- A gripper's two toothed bars slide sideways in grooves that are open at the front of its case. This part keeps both bars in and covers the pinion between them.
- Datum: the case's front face, 68 mm wide, and the pinion's axis in its middle.
- Bars: 8 mm square, lying from 4.5 to 12.5 mm above and below the axis, with their fronts 0.04 mm behind the face. The pinion is 11 mm across and lies 0.5 mm behind the face.
- Finger feet are screwed to the bars' fronts, from 6.5 mm off the axis outward. The fingers also sweep across in front of this part, 4.96 mm from the face.
- M3 threads in the face, 24 mm to either side of the axis.
- With the gripper wide open, each bar pushes outward near the middle with up to 61 N.
- 1,000 needed yearly.

The keeper has to overlap both bars and still stay out of the fingers' way. At 12.5 mm high it reaches 6.25 mm from the axis. It covers 1.75 mm of each bar and clears the finger feet by 0.25 mm. It also hides the pinion.

It is a plain strip, laser-cut from 3 mm aluminium sheet, as long as the case is wide, and painted on all but its back: the bars slide there, and would scrape paint off into their teeth. The fingers pass 4.96 mm from the case, so 3 mm of thickness leaves almost 2 mm of air. They also cross the screws, so both M3 heads are countersunk below the surface.

The strip is a beam between screws 48 mm apart. Both bars together push with 122 N at mid-span: 122 × 48 / 4 = 1,464 N mm on 12.5 × 3² / 6 = 18.8 mm³ gives 78 MPa. 5052-H32 yields at about 190 MPa.

The part in FreeCAD (millimetres):

```python
"""Rack keeper."""

import FreeCAD as App
import Part
from FreeCAD import Vector

CLEAR = {2: 2.4, 2.5: 2.9, 3: 3.4, 4: 4.5, 5: 5.5, 6: 6.6, 8: 9}
SUNK = 0.4  # countersunk heads lie this far under the surface
SUNK_HEAD = 2.24
CASE_W = 68
KEEPER_T, KEEPER_H, KEEPER_SCREW_Y = 3, 12.5, 24


def facing_up(points, z):
    return [Vector(x, y, z) for x, y in points]


def sunk_d(m):
    return SUNK_HEAD * m + 2 * SUNK


def countersink(shape, places, m, depth):
    r, hole_r = sunk_d(m) / 2, CLEAR[m] / 2
    for place in places:
        hole = Part.makeCylinder(hole_r, depth, place - Vector(0, 0, depth))
        head = Part.makeCone(hole_r, r + 3, r + 3 - hole_r, place + Vector(0, 0, hole_r - r))
        shape = shape.cut(hole).cut(head)
    return shape


keeper = Part.makeBox(KEEPER_H, CASE_W, KEEPER_T, Vector(-KEEPER_H / 2, -CASE_W / 2, 0))
keeper = keeper.makeFillet(1, [e for e in keeper.Edges if e.BoundBox.ZLength > KEEPER_T / 2])
keeper = countersink(keeper, facing_up([(0, -KEEPER_SCREW_Y), (0, KEEPER_SCREW_Y)], KEEPER_T), 3, KEEPER_T)

result = keeper.removeSplitter()
Part.show(result)
```
